A fixed axle is wanted for a belt-driven crank, 800 a year.

Measure z from the back of the main plate, away from it. The plate has a 14 mm reamed recess, 2.5 deep, on the axle's centre. A 4 mm steel plate with an 8 mm reamed bore is screwed flat on the plate's back and holds the axle.

The crank turns on two flanged ball bearings of 6 mm bore. Over their flanges they measure 21.2, starting at z 4.9. A wave washer 0.5 high when fitted preloads them, kept by a washer and an M3 screw in the axle's end. That screw must seat on the axle, not on the bearing.

The belt pulls up to 60 N sideways at z 24. Lint is present, and no one will oil or repaint the axle.

All the diameters lie on one axis, so the axle is turned in one piece from 303 stainless, which needs no coating on its fits.

A head just under 14 mm, 2 thick, centres in the plate's recess. An 8.03 mm root presses into the 8 mm bore, and the head stops it from pulling through. The root ends in a shoulder at z 4.9, which stands 0.9 above the steel plate and keeps the turning flange off it.

The 6 mm journal is 21.7 long: 21.2 for the bearings and 0.5 for the wave washer. The end screw therefore tightens on the journal's tip and the spring alone sets the preload. The M3 thread is 7 deep, well away from the shoulder. There the belt causes 60 × 19.1/(π × 6³/32) = 54 MPa, which is low for this steel.

The model, in FreeCAD:

```python
"""Crank axle. z runs from the main plate's back, away from the plate."""

import FreeCAD as App
import Part
from FreeCAD import Vector

PITCH = {2: 0.4, 3: 0.5, 4: 0.7, 5: 0.8}
PRESS = 0.03
PLATE_T = 10
CRANK_W = -16
BEARING_BORE = 6
FLANGE_T = 1.1
END_THREAD = 7  # depth of the M3 in the axle's end
HUB_L = 19  # between the flanges of the crank's two bearings
WAVE_FIT = 0.5  # the end screw seats on the journal's tip, and only a wave washer of this fitted height loads the bearings
JOURNAL_L = HUB_L + 2 * FLANGE_T + WAVE_FIT
AXLE_ROOT = 8
AXLE_HEAD = 14
AXLE_HEAD_T = 2


def drill(shape, mouth, d, depth):
    return shape.cut(Part.makeCylinder(d / 2, depth, mouth, Vector(0, 0, -1)))


def tap(shape, mouth, d, depth):
    """A blind thread, with the core hole that the tap needs under it."""
    shape = drill(shape, mouth, d, depth)
    return drill(shape, mouth, d - PITCH[d], depth + 1.5 * PITCH[d] + 0.15)


def turn(profile):
    """Revolves (diameter, z) about z."""
    points = [Vector(d / 2, 0, z) for d, z in profile]
    face = Part.Face(Part.makePolygon(points + points[:1]))
    return face.revolve(Vector(0, 0, 0), Vector(0, 0, 1), 360)


shoulder = -CRANK_W - FLANGE_T - PLATE_T
tip, root, head = shoulder + JOURNAL_L, AXLE_ROOT + PRESS, AXLE_HEAD - 0.03
axle = turn([(0, -AXLE_HEAD_T), (head - 0.6, -AXLE_HEAD_T), (head, 0.3 - AXLE_HEAD_T), (head, 0), (root, 0), (root, shoulder - 0.3), (root - 0.6, shoulder),
             (BEARING_BORE, shoulder), (BEARING_BORE, tip - 0.3), (BEARING_BORE - 0.6, tip), (0, tip)])
axle = tap(axle, Vector(0, 0, tip), 3, END_THREAD)

result = axle
Part.show(result)
```
